Inside a slider's 17 mm bore, a stack of magnets and rings is held at each end by a circlip of 13.8 mm bore. Between circlip and stack goes this part, in a space of nominally 1.5 mm that varies with the stack's length; after fitting, the total end play should be about 0.05 mm and never over 0.1 mm. The stack's end face is a narrow aluminium ring, 14.8 to 15.6 mm across, and a rubber scraper lip up to 13.3 mm across reaches into the middle. The circlip's groove is 1.1 mm wide, and the part must not catch in it during fitting. A rare 2 kN blow passes through; 20,000 are fitted a year.

Play has to be set to a tenth of a millimetre without machining each stack. A blanked washer does it: the same die cuts strip of 1.4, 1.5 and 1.6 mm, and the fitter picks a pair to suit the measured stack. The drawing shows the middle grade.

Steel, DC01 with nickel plating, stands between the hard circlip and the softer aluminium and spreads the blow. The outside is 16.8 mm, free in the 17 mm bore. It supports the circlip almost out to its groove, where the narrow end of the stack alone would leave it to bend over a lever of 0.7 mm.

The 13.5 mm hole clears the scraper's lip by 0.1 mm all round and still backs the circlip to its inner edge. Even the thinnest grade is thicker than the 1.1 mm groove, so the washer slides past it and can't drop in.

The model, in CadQuery:

```python
"""Spacer."""

import cadquery as cq

SPACER_D, SPACER_HOLE, SPACER_T = 16.8, 13.5, 1.5  # too thick to drop into a snap ring's groove

result = (
    cq.Workplane("XY")
    .circle(SPACER_D / 2)
    .circle(SPACER_HOLE / 2)
    .extrude(SPACER_T)
)
```
